- Middle shell of a small servo: gears above, motor below. 200,000 a year.
- Datum: centre of the upper rim, z up, x lengthwise.
- Top case rim: 40.15 x 19.85 at z 0. Cover rim: 40.5 x 20.2 at z -19.9.
- Tongues 0.4 thick and 0.6 high, along the inner edge of the walls, locate the shells: 30 long at the sides, 10 at the ends. The top case has rebates for them on all four sides; the cover brings its own tongues, but none at the -x end, where the lead leaves.
- Output bearing, bore 6, width 3: x -10.2, from z -0.3; takes up to 55 N at stall.
- Gear pins, 1.5 mm: x 0.9, from z -4.9, its gear resting at -2.8; x 10.35, from z -0.9, its gear resting at 1.4. That gear is a hat, 7.4 inside, open below z -1.5. The top case holds the upper ends of both pins, from z 7.9 to their tips at 10.1.
- Motor 17 x 18: x 9.75, face at z -5.4; boss 4.7 x 1.5, holes 1.6 at y ±5. Its 3.7 mm pinion reaches z -1.7 and drives a 15.1 mm wheel on the x 0.9 pin, z -3.3 to -2.3, dished from below round that pin: 5 mm wide, up to z -2.8.
- Circuit board: top at z -23.4, waist 15.4 wide at x -8.4, pushed up from below.
- Four 2 mm screws pass at x ±17.8, y ±7.7.

All gear centres depend on this piece, so one moulding holds both pins, the bearing post and the motor's seat. Glass-filled nylon is stiff enough for 1.3 mm walls.

- A deck 1.2 mm thick separates motor and gears. The hollow post, 5.97 mm at the bearing, stands on it with 1 mm ribs.
- The pin sockets are 0.015 mm tight and 2 and 2.2 mm deep; a tighter fit could crack their bosses.
- A hood covers the motor pinion and carries the second pin inside the hat. It is cut back toward the 15.1 mm wheel for its whole height, so the wheel drops past it and the mould needs no slide.
- The motor's boss sits in a 4.73 mm hole, two 1.5 mm pegs stop it turning, and four ribs grip the can 0.04 mm tight.
- Two fingers reach below the rim to stop the board, and their lips guide its waist with 0.1 mm a side.
- The screw holes are cored from both ends, which halves the length of each core pin.

The model, in CadQuery:

```python
"""Middle case."""

import math
import cadquery as cq

CASE_L, CASE_W, CASE_R = 40.5, 20.2, 1.3  # at the lower seam, where it is widest
DRAFT = 0.5  # degrees; the case narrows by it toward the top
WALL = 1.3
SKIN = 1.2  # floor, deck and roof
MIDDLE_H = 19.9
LEAN = MIDDLE_H * math.tan(math.radians(DRAFT))  # the upper seam lies this far inside the lower one
TONGUE_T, TONGUE_H, TONGUE_PLAY = 0.4, 0.6, 0.1
TONGUE_SIDE, TONGUE_END = 30, 10  # lengths
LEAD_IN = 0.3
INSIDE_R = 0.4
PRESS, SLIP = 0.04, 0.03  # on the diameter: tight, and free
PIN_PRESS = 0.015  # more would crack a pin's boss
SCREW_X, SCREW_Y = 17.8, 7.7
SCREW_HOLE = 2.2
CORNER_R = 2  # screw bosses
SCREWS = [(sx * SCREW_X, sy * SCREW_Y) for sx in (-1, 1) for sy in (-1, 1)]
MESH_1 = (0.3, 10, 49, 0.4, 0.06)  # motor to gear 1
MESH_2 = (0.3, 11, 52, 0.35, 0.06)  # gear 1 to gear 2
MESH_4 = (0.6, 11, 26, 0.2, 0.09)  # gear 3 to the output
OUTPUT_X = -10.2
MIDDLE_X = OUTPUT_X + MESH_4[0] * (MESH_4[1] + MESH_4[2]) / 2
END_X = MIDDLE_X + MESH_2[0] * (MESH_2[1] + MESH_2[2]) / 2
MOTOR_X = MIDDLE_X + MESH_1[0] * (MESH_1[1] + MESH_1[2]) / 2  # short of the end pin, so that gear 1 drops past that pin's boss
DECK_Z = -4.2
THRUST_PLAY, TIP_ROOM = 0.1, 0.25  # at each end of a gear's hub; round its teeth
GEAR_1_Z = -2.8
GEAR_2_Z = -1.5
OUTPUT_Z = -0.3
HAT_H = 4.1
HAT_TOP = 1.2
PIN_D, MIDDLE_PIN_L, END_PIN_L = 1.5, 15, 11
PIN_TOP = 10.1
PIN_BOSS = 4.2
MIDDLE_PIN_Z, END_PIN_Z = PIN_TOP - MIDDLE_PIN_L, PIN_TOP - END_PIN_L
HOOD_D, HOOD_BORE, HOOD_CEILING = 6.8, 4.4, -1.4  # hood over the motor pinion
DECK_RIB_T, DECK_RIB_H = 1, 3
BEARING_BORE = 6
BEARING_W = 3
RELIEF_DEPTH = 0.2
POST_D, POST_CORE = 6.7, 3.6
MOTOR_Z = DECK_Z - SKIN  # its front face
MOTOR_D, MOTOR_L, MOTOR_PLAY = 17, 18, 0.2
MOTOR_BOSS_D = 4.7
MOTOR_BOSS_H = 1.5
MOTOR_HOLE_Y = 5
PEG_D, PEG_H = 1.5, 1.2
PARTITION_T, CRADLE_T, CRADLE_H = 1, 0.8, 12
FINGER_X, FINGER_T, FINGER_IN, FINGER_OUT = -8.4, 1.2, 6.8, 8.6
WAIST_W = 15.4
LIP_H = 0.5
LIP_PLAY = 0.1


def level(z, x=0, y=0):
    return cq.Workplane("XY", origin=(x, y, z))


def cone(d, z, amount, angle=DRAFT, x=0, y=0):
    """A round boss or bore that narrows away from z, or widens if the angle is negative."""
    far = d / 2 - abs(amount) * math.tan(math.radians(angle))
    way = cq.Vector(0, 0, math.copysign(1, amount))
    return cq.Workplane(obj=cq.Solid.makeCone(d / 2, far, abs(amount), cq.Vector(x, y, z), way))


def bar(length, width, z, amount, angle=DRAFT, x=0, y=0):
    """A drafted rib, centred on x and y."""
    return level(z, x, y).rect(length, width).extrude(amount, taper=angle)


def rounded(prism, amount, radius=INSIDE_R):
    """A drafted boss or pocket whose far end is rounded into its walls."""
    return prism.edges(">Z" if amount > 0 else "<Z").fillet(radius)


def room_section(z, inset):
    """The inside of a shell at one height, so far inside its widest line."""
    def wire(lean):
        x, y = (size / 2 - inset - WALL - lean for size in (CASE_L, CASE_W))
        u, v = SCREW_X - CORNER_R - lean, SCREW_Y - CORNER_R - lean
        r = 2 * INSIDE_R - lean
        corner = [(x, v - r), (x - r, v), (SCREW_X, v), (u, SCREW_Y), (u, y - r), (u - r, y)]
        ring = (corner + [(-px, py) for px, py in corner[::-1]]
                + [(-px, -py) for px, py in corner] + [(px, -py) for px, py in corner[::-1]])
        path = level(z).moveTo(*ring[-1])
        for line_end, arc_end in zip(ring[::2], ring[1::2]):
            path = path.lineTo(*line_end).tangentArcPoint(arc_end, relative=False)
        return path.close().val()
    return wire


def room(z, inset, amount):
    """The inside of a shell, with a screw boss in each corner."""
    lean = abs(amount) * math.tan(math.radians(DRAFT))
    near = room_section(z, inset)(0)
    far = room_section(z + amount, inset)(lean)
    return rounded(cq.Workplane(obj=cq.Solid.makeLoft([near, far], True)), amount)


def tongues(z, inset, height, angle=0, play=0, ends=(-1, 1)):
    """The strips along the inner edge of a rim that locate the next shell; with play, their rebates."""
    x, y = (size / 2 - inset - WALL + TONGUE_T / 2 for size in (CASE_L, CASE_W))
    return (
        level(z)
        .pushPoints([(0, y), (0, -y)])
        .rect(TONGUE_SIDE + 2 * play, TONGUE_T + 2 * play)
        .pushPoints([(end * x, 0) for end in ends])
        .rect(TONGUE_T + 2 * play, TONGUE_END + 2 * play)
        .extrude(height, taper=angle)
    )


def mouth(d, z, way, x=0, y=0, size=LEAD_IN):
    """The lead-in of a bore that starts at z and runs up (1) or down (-1)."""
    return cq.Solid.makeCone(d / 2 + size, d / 2, size, cq.Vector(x, y, z), cq.Vector(0, 0, way))


def seat(d, z, depth, x=0):
    """The room of a round seat that runs up or down from z, with its lead-in."""
    return level(z, x).circle(d / 2).extrude(depth).union(cq.Workplane(obj=mouth(d, z, math.copysign(1, depth), x)))


def tip_radius(module, teeth, shift):
    """Pinions that are shifted outward are topped, to keep a land on the tooth."""
    return module * (teeth / 2 + 1 + shift - 0.4 * max(shift, 0))


def wheel_room(mesh):
    """The diameter that a wheel needs to turn in."""
    module, _, teeth, shift, _ = mesh
    return 2 * (tip_radius(module, teeth, -shift) + TIP_ROOM)


def motor_bore():
    """The hole that centres the motor's boss and, narrowing above it, the inside of the hood."""
    floor = MOTOR_Z + MOTOR_BOSS_H + MOTOR_PLAY
    return seat(MOTOR_BOSS_D + SLIP, MOTOR_Z, floor - MOTOR_Z, MOTOR_X).union(
        cone(HOOD_BORE, floor, HOOD_CEILING - floor, 4 * DRAFT, MOTOR_X)
    )


def hood():
    """It stands over the motor pinion and carries the end pin. Toward gear 1 it is cut back for its whole height."""
    top = GEAR_2_Z + HAT_H - HAT_TOP - THRUST_PLAY
    height = HOOD_CEILING + SKIN - DECK_Z
    return (
        rounded(cone(HOOD_D, DECK_Z, height, 2 * DRAFT, END_X), height)
        .union(cone(PIN_BOSS, HOOD_CEILING, top - HOOD_CEILING, 2 * DRAFT, END_X))
        .cut(cone(wheel_room(MESH_1), DECK_Z, top - DECK_Z, -DRAFT, MIDDLE_X))
        .cut(seat(PIN_D - PIN_PRESS, top, END_PIN_Z - top, END_X))
    )


def cradle():
    """Four ribs whose crests grip the motor's can, with their lead-in."""
    left = MOTOR_X - MOTOR_D / 2 - MOTOR_PLAY - PARTITION_T / 2
    right = CASE_L / 2 - WALL / 2
    return (
        bar(CRADLE_T, CASE_W - WALL, MOTOR_Z, -CRADLE_H, x=MOTOR_X)
        .union(bar(right - left, CRADLE_T, MOTOR_Z, -CRADLE_H, x=(left + right) / 2))
        .cut(seat(MOTOR_D - PRESS, MOTOR_Z - CRADLE_H, CRADLE_H, MOTOR_X))
    )


def finger(side):
    """A rib down a side wall that reaches into the cover: its end stops the board, and its lip guides the board's waist."""
    board_top, rebate, lip = MOTOR_Z - MOTOR_L, TONGUE_H + 2 * TONGUE_PLAY - MIDDLE_H, WAIST_W / 2 + LIP_PLAY
    lean = math.tan(math.radians(DRAFT))
    corners = [(FINGER_IN, MOTOR_Z), (FINGER_IN + MOTOR_L * lean, board_top), (lip, board_top), (lip + LIP_PLAY, board_top - LIP_H),
               (FINGER_OUT - LIP_PLAY, board_top - LIP_H), (FINGER_OUT, rebate), (CASE_W / 2 - WALL / 2, rebate), (CASE_W / 2 - WALL / 2, MOTOR_Z)]
    return (
        cq.Workplane("YZ", origin=(FINGER_X, 0, 0))
        .polyline([(side * y, z) for y, z in corners])
        .close()
        .extrude(FINGER_T, both=True)
        .intersect(bar(FINGER_T, CASE_W, MOTOR_Z, -MIDDLE_H, x=FINGER_X))
    )


middle = (
    level(-MIDDLE_H)
    .placeSketch(cq.Sketch().rect(CASE_L, CASE_W).vertices().fillet(CASE_R))
    .extrude(MIDDLE_H, taper=DRAFT)
)

# Motor room below the deck and gear well above it
middle = (
    middle.cut(room(-MIDDLE_H, 0, MIDDLE_H + MOTOR_Z))
    .cut(room(0, LEAN, DECK_Z))
    .union(tongues(0, LEAN, TONGUE_H, 2 * DRAFT))
    .cut(tongues(-MIDDLE_H, 0, TONGUE_H + 2 * TONGUE_PLAY, play=TONGUE_PLAY, ends=(1,)))
)

# Hollow post of the lower bearing, with its ribs
post_top = OUTPUT_Z + BEARING_W - RELIEF_DEPTH
journal = (
    level(OUTPUT_Z, OUTPUT_X)
    .circle((BEARING_BORE - SLIP) / 2)
    .extrude(post_top - OUTPUT_Z)
    .edges(">Z")
    .chamfer(LEAD_IN)
)
rib_l = CASE_L / 2 + OUTPUT_X - WALL / 2 - LEAN
middle = (
    middle.union(cone(POST_D, OUTPUT_Z, DECK_Z - OUTPUT_Z, -DRAFT, OUTPUT_X))
    .union(journal)
    .union(bar(DECK_RIB_T, CASE_W - WALL - 2 * LEAN, DECK_Z, DECK_RIB_H, 2 * DRAFT, OUTPUT_X))
    .union(bar(rib_l, DECK_RIB_T, DECK_Z, DECK_RIB_H, 2 * DRAFT, OUTPUT_X - rib_l / 2))
    .cut(cone(POST_CORE, MOTOR_Z, post_top - SKIN - MOTOR_Z, 2 * DRAFT, OUTPUT_X))
)

# Partition, cradle and pegs of the motor, and the board's fingers
partition_x = MOTOR_X - (MOTOR_D + PARTITION_T) / 2 - MOTOR_PLAY
middle = middle.union(bar(PARTITION_T, CASE_W - WALL, MOTOR_Z, -CRADLE_H, x=partition_x)).union(cradle())
for side in (-1, 1):
    peg = rounded(cone(PEG_D, MOTOR_Z, -PEG_H, x=MOTOR_X, y=side * MOTOR_HOLE_Y), -PEG_H)
    middle = middle.union(peg).union(finger(side))

# Boss and socket of the middle pin, which stands over the partition
thrust_z = GEAR_1_Z - THRUST_PLAY
middle = middle.union(cone(PIN_BOSS, DECK_Z, thrust_z - DECK_Z, 2 * DRAFT, MIDDLE_X)).cut(
    seat(PIN_D - PIN_PRESS, thrust_z, MIDDLE_PIN_Z - thrust_z, MIDDLE_X)
)

# Hood over the motor pinion, open toward gear 1
middle = middle.union(hood()).cut(motor_bore())

# Screw holes, cored from both ends
wide = SCREW_HOLE + MIDDLE_H * math.tan(math.radians(DRAFT))
for z in (0, -MIDDLE_H):
    for x, y in SCREWS:
        middle = middle.cut(cone(wide, z, -MIDDLE_H / 2 - z, x=x, y=y))

result = middle
```
